Holds a drone's landing leg under its body.
- Datum: the point where the leg's axis meets the flat mounting face. The axis leans 20° from the face's normal.
- Leg: carbon tube, 22 outside, ground to h8, wall 1. It ends 8 short of the datum and has a 3.3 hole through one wall, 24 from it and square to the plane in which the leg leans, which sets the skid's direction.
- Four M3 screws come through the face on a 28 × 28 square and reach 5 deep.
- Hard landing: 54 N·m of bending at the face and 14 N·m of twist about the leg.
- The tube must be replaceable without scrapping this part.
- Outdoors, dry. 120 a year.

The bending moment has to pass from a thin tube into four small screws, so I mill the mount from solid 6061. The tube sits in a 22.05 mm bore, 40 mm deep, which spreads 54 N·m into about 2 kN at each end of the socket.

The upper part is a 38 × 36 mm block whose top is faced at 20°. Its four M3 threads stand square to that face and are 7 mm deep. Lower down only a 28 mm collar remains, 3 mm thick round the tube but 1.5 mm at the inner edge of the pinch screws' seat, with a 12 mm wide lug. A 1.2 mm slit and two M3 pinch screws close the collar on the tube without crushing it at one spot.

Friction alone may not hold 14 N·m of twist. A 3.3 mm hole in line with the tube's own takes a blind rivet, which also sets the skid's direction and can be drilled out.

The model, in build123d:

```python
"""Leg mount. z up along the leg, from the datum on the mounting face; the socket lies at negative z."""

import math
from build123d import *

M3_CORE, PINCH_CLEAR = 2.5, 3.2  # tap drill, and the close hole of a clamping screw
TAP_DEEP, TAP_RUNOUT = 8, 2  # blind M3 threads, and the drilled hole beyond them
LEAD_IN = 0.5
RIVET_HOLE = 3.3
BELLY = 376  # underside of the bottom deck
LUG_W = 12
SLIT, SAW_D, SAW_IN = 1.2, 40, 3.5  # the slitting saw's width, diameter and depth into a bore
SKID_CAP_D = 26
SKID_Z = SKID_CAP_D / 2
SPLAY, LEG_D, LEG_FROM, LEG_L = 20, 22, 42, 333
LEG_PLATE_T = 3
LEG_TOP = (BELLY - LEG_PLATE_T - SKID_Z) / math.cos(math.radians(SPLAY))
LEG_RIVET_Z = -24
LEG_BLOCK, LEG_BLOCK_DOWN, LEG_SOCKET_D, LEG_SOCKET_END, LEG_HOLES = 36, 16, 28, 48, 28
LEG_LUG_DEEP, LEG_STEP, LEG_STEP_L, LEG_SLIT_END, LEG_TAP = 17.5, 11, 18, 35, 7
LEG_PINCH = [(-14, -43), (-14, -35)]  # x and z of the two pinch screws
CUT = Mode.SUBTRACT
ON = (Align.CENTER, Align.CENTER, Align.MIN)


def sin(a):
    return math.sin(math.radians(a))


def cos(a):
    return math.cos(math.radians(a))


def turned(a, x, y=0):
    """The point x, y turned by a about the origin."""
    return x * cos(a) - y * sin(a), x * sin(a) + y * cos(a)


def corners(w, h):
    return [(x * w / 2, y * h / 2) for x in (-1, 1) for y in (-1, 1)]


def block(x0, x1, y0, y1, z0, z1, mode=Mode.ADD):
    with Locations(((x0 + x1) / 2, (y0 + y1) / 2, (z0 + z1) / 2)):
        Box(abs(x1 - x0), abs(y1 - y0), abs(z1 - z0), mode=mode)


def rod(d, start, end, mode=Mode.ADD):
    way = Vector(end) - Vector(start)
    with Locations(Plane(start, z_dir=way)):
        Cylinder(d / 2, way.length, align=ON, mode=mode)


def upright(d, spots, z0, z1, mode=Mode.ADD):
    with Locations(*[(x, y, min(z0, z1)) for x, y in spots]):
        Cylinder(d / 2, abs(z1 - z0), align=ON, mode=mode)


def tapped(at, way, deep=TAP_DEEP):
    """A blind M3 hole."""
    rod(3, at, Vector(at) + Vector(way) * deep, CUT)
    rod(M3_CORE, at, Vector(at) + Vector(way) * (deep + TAP_RUNOUT), CUT)


def mouth(d, at, way, size=LEAD_IN):
    """The lead-in chamfer of a bore."""
    with Locations(Plane(at, z_dir=way)):
        Cone(d / 2 + size, d / 2, size, align=ON, mode=CUT)


def teardrop(d, deep):
    """A round collar that runs out into a clamping lug toward -y."""
    r = d / 2
    a = math.degrees(math.atan2(-deep, LUG_W / 2) + math.acos(r / math.hypot(LUG_W / 2, deep)))
    x, y = turned(a, r)
    with BuildSketch(mode=Mode.PRIVATE) as s:
        Circle(r)
        Polygon((-x, y), (-LUG_W / 2, -deep), (LUG_W / 2, -deep), (x, y), align=None)
    return s.sketch


LEG_DOWN = Vector(-sin(SPLAY), 0, -cos(SPLAY))  # the plumb line in a leg's coordinates
LEG_MOUNT_HOLES = [(x * cos(SPLAY), y, -x * sin(SPLAY)) for x, y in corners(LEG_HOLES, LEG_HOLES)]
LEG_SEAT, LEG_SEAT_END = LEG_D + 0.05, LEG_FROM + LEG_L - LEG_TOP

with BuildPart() as p:
    with BuildSketch(Plane.XY.offset(-LEG_BLOCK_DOWN)):
        RectangleRounded(LEG_BLOCK + 2, LEG_BLOCK, 4)
    extrude(amount=2 * LEG_BLOCK_DOWN)
    split(bisect_by=Plane((0, 0, 0), z_dir=LEG_DOWN), keep=Keep.TOP)
    with BuildSketch(Plane((0, 0, -LEG_SOCKET_END), (0, -1, 0), (0, 0, 1))):
        add(teardrop(LEG_SOCKET_D, LEG_LUG_DEEP))
    extrude(amount=LEG_SOCKET_END - LEG_BLOCK_DOWN)
    upright(LEG_SEAT, [(0, 0)], -LEG_SOCKET_END, LEG_SEAT_END, CUT)
    mouth(LEG_SEAT, (0, 0, -LEG_SOCKET_END), (0, 0, 1))
    block(-LEG_LUG_DEEP, -LEG_STEP, LUG_W / 2, LEG_BLOCK, -LEG_SOCKET_END, LEG_STEP_L - LEG_SOCKET_END, CUT)  # seat of the pinch screws
    saw_x = -LEG_D / 2 + SAW_IN - SAW_D / 2
    with BuildSketch(Plane.XZ):
        SlotCenterPoint((saw_x, -LEG_SOCKET_END - 10), (saw_x, -LEG_SLIT_END), SAW_D)
    extrude(amount=SLIT / 2, both=True, mode=CUT)
    for x, z in LEG_PINCH:
        rod(PINCH_CLEAR, (x, 0, z), (x, LEG_BLOCK, z), CUT)
        rod(3, (x, 0, z), (x, -LEG_BLOCK, z), CUT)
    rod(RIVET_HOLE, (0, 0, LEG_RIVET_Z), (0, LEG_BLOCK, LEG_RIVET_Z), CUT)
    for at in LEG_MOUNT_HOLES:
        tapped(at, LEG_DOWN, LEG_TAP)

result = p.part
```
